An air cylinder is bolted to this plate, which is welded on top of two upright stainless walls. x and y are from the cylinder's axis.

- The cylinder's flange, 276 mm round with flats 175 mm apart in x, lies on top. It is 19 mm thick and held by four M16 × 40 screws with 3.5 mm washers at x ±61, y ±104 mm.
- A 69.9 mm boss reaches 10 mm into the plate and centres the cylinder.
- The walls are 12.7 mm thick and 115 mm long, outer faces 134 mm apart, and the pair is turned 17° anticlockwise from the x axis.
- A 12 mm guide rod, 49 mm out at 17°, is dropped in from above after welding. The flange then shuts it in.
- The screws pull with up to 29.8 kN in all.
- 120 a year.

The screws stand outside the walls, so the plate works in bending. The four pull 7.45 kN each, and the two on one side stand 21 and 57 mm beyond the middle of the wall. That makes 578 N·m, which runs on between the walls if they count as hinges. Through the bore and the guide hole the section is 101 mm wide and 18 mm thick: 106 MPa, about half of what 304 yields at. The grade suits welding to stainless walls.

The outline repeats the flange's, 276 mm round with flats at 175 mm, so the two edges line up. It is cut from plate and milled.

The M16 holes are tapped right through. A 40 mm screw leaves 17.5 mm in the plate, so its end stays inside the 18 mm.

The 70 mm bore takes the cylinder's boss with 0.1 mm of play. The 12 mm guide hole also goes through, which lets it be reamed in line with its partner below and the rod be dropped in from above.

The model, in FreeCAD:

```python
"""Pedestal plate."""

import math

import FreeCAD as App
import Part
from FreeCAD import Vector

EDGE = 0.5
BOSS_D = 70
FLANGE_D = 276
FLANGE_W = 175
PLATE_T = 18
BOLT_M, BOLT_GRID = 16, (122, 208)
PEDESTAL_TURN = 17
GUIDE_D = 12
GUIDE_R = 49


def circle_of(d, count, start=0):
    angles = [math.radians(start + 360 * i / count) for i in range(count)]
    return [(d / 2 * math.cos(a), d / 2 * math.sin(a)) for a in angles]


def corners_of(w, h):
    return [(x * w / 2, y * h / 2) for x, y in ((1, 1), (-1, 1), (-1, -1), (1, -1))]


BOLT_AT = corners_of(*BOLT_GRID)
GUIDE_AT = circle_of(2 * GUIDE_R, 1, PEDESTAL_TURN)


def holes(points, d):
    return [Part.makeCylinder(d / 2, PLATE_T + 2, Vector(x, y, -1)) for x, y in points]


# The box is longer than the disc, so only the two sides are trimmed
disc = Part.makeCylinder(FLANGE_D / 2, PLATE_T)
sides = Part.makeBox(FLANGE_W, 2 * FLANGE_D, PLATE_T, Vector(-FLANGE_W / 2, -FLANGE_D, 0))
plate = disc.common(sides).removeSplitter().Solids[0]

rim = [e for e in plate.Edges if e.BoundBox.ZLength < 0.01]
plate = plate.makeChamfer(EDGE, rim)

plate = plate.cut(holes([(0, 0)], BOSS_D) + holes(GUIDE_AT, GUIDE_D) + holes(BOLT_AT, BOLT_M))

result = plate
Part.show(result)
```
